- This is the driving gear on a small servo motor that rolls a robot's forearm.
- It meshes with a spur gear of module 1, 20° pressure angle and 58 teeth, at a centre distance of 40 mm.
- Measured from the motor's face, that spur gear's teeth lie from 7 to 15 mm.
- Shaft: 8 mm in diameter, ending at 15 mm. Its key is 3 mm wide, stands 1.2 mm above the shaft and runs from 6 to 14 mm.
- For service the motor is drawn out through a 30 mm hole, with this gear still on its shaft.
- Torque is 0.32 N m rated and 0.96 N m at peak, at up to 5,540 rpm, reversing constantly, in grease.
- 1,500 a year.

The centre distance leaves 2 × 40 − 58 = 22 teeth. The outside diameter is then 24 mm, which passes the 30 mm hole with 3 mm all round.

At peak the tooth force is 0.96/0.011 = 87 N, so breakage is no concern. Wear is: the pinion turns fast and reverses all day. I therefore hob it from 16MnCr5 and case-harden it, then grind the bore so the teeth run true.

It is 8 mm wide, like its mate, and has no hub, as the key already engages it over nearly its whole width. The key doesn't hold it along the shaft, so it is bonded on with retaining compound, which also takes out the play. The keyway is 3 mm wide and reaches 5.4 mm from the centre, and 5.6 mm at its corners. The tooth roots lie at 9.75 mm, so at least 4.1 mm of steel remains above it.

Each tooth is 0.06 mm thinner than half the pitch. That leaves room for grease and small errors without much lost motion at the forearm.

The part in CadQuery (millimetres):

```python
"""J4 pinion. z = 0 is its end toward the motor, 6.5 mm from the motor's face."""

import math
import cadquery as cq


def polar(radius, angle):
    return radius * math.cos(math.radians(angle)), radius * math.sin(math.radians(angle))


LEAD_IN = 0.5
KEY = {8: (3, 1.2), 14: (5, 2), 16: (5, 2), 22: (6, 2.5)}  # as on servo motors, by shaft: width, height above the shaft
MOTOR_100_SHAFT = 8
J4_PINION = (1, 22, 8)  # module, teeth, width
BACKLASH = 0.06
J4_PINION_BLANK = 24  # diameter; comes out through the motor's pilot hole


def keyway(shaft, z0, z1):
    width, proud = KEY[shaft]
    return (
        cq.Workplane("XY", origin=(0, 0, z0))
        .box(shaft / 2 + proud + 0.2, width, z1 - z0, centered=(False, True, False))
    )


def half_tooth(module, teeth, radius, backlash=BACKLASH):
    """Half the angle of an involute tooth of 20 degrees at that radius."""
    pitch, pressure = module * teeth / 2, math.radians(20)
    there = math.acos(min(1, pitch * math.cos(pressure) / radius))
    return math.degrees((math.pi * module / 2 - backlash) / (2 * pitch) + math.tan(pressure) - pressure - math.tan(there) + there)


def toothed(module, teeth, width):
    """What the hob leaves of a blank, with tips beyond its rim; a tooth stands on +x."""
    pitch = module * teeth / 2
    root, tip = pitch - 1.25 * module, pitch + 1.1 * module
    start = max(root, pitch * math.cos(math.radians(20)))
    radii = [root] * (start > root) + [start + (tip - start) * k / 4 for k in range(5)]
    flanks = [[polar(r, 360 * k / teeth + side * half_tooth(module, teeth, r)) for r in radii[::-side]]
              for k in range(teeth) for side in (-1, 1)]
    outline = cq.Workplane("XY").moveTo(*flanks[-1][-1])
    for flank in flanks:
        outline = outline.lineTo(*flank[0]).spline(flank[1:], includeCurrent=True)
    return outline.close().extrude(width)


module, teeth, width = J4_PINION

pinion = (
    cq.Workplane("XY")
    .circle(J4_PINION_BLANK / 2)
    .circle(MOTOR_100_SHAFT / 2)
    .extrude(width)
    .edges("%CIRCLE")
    .chamfer(LEAD_IN)
    .intersect(toothed(module, teeth, width))
    .cut(keyway(MOTOR_100_SHAFT, 0, width))
)

result = pinion
```
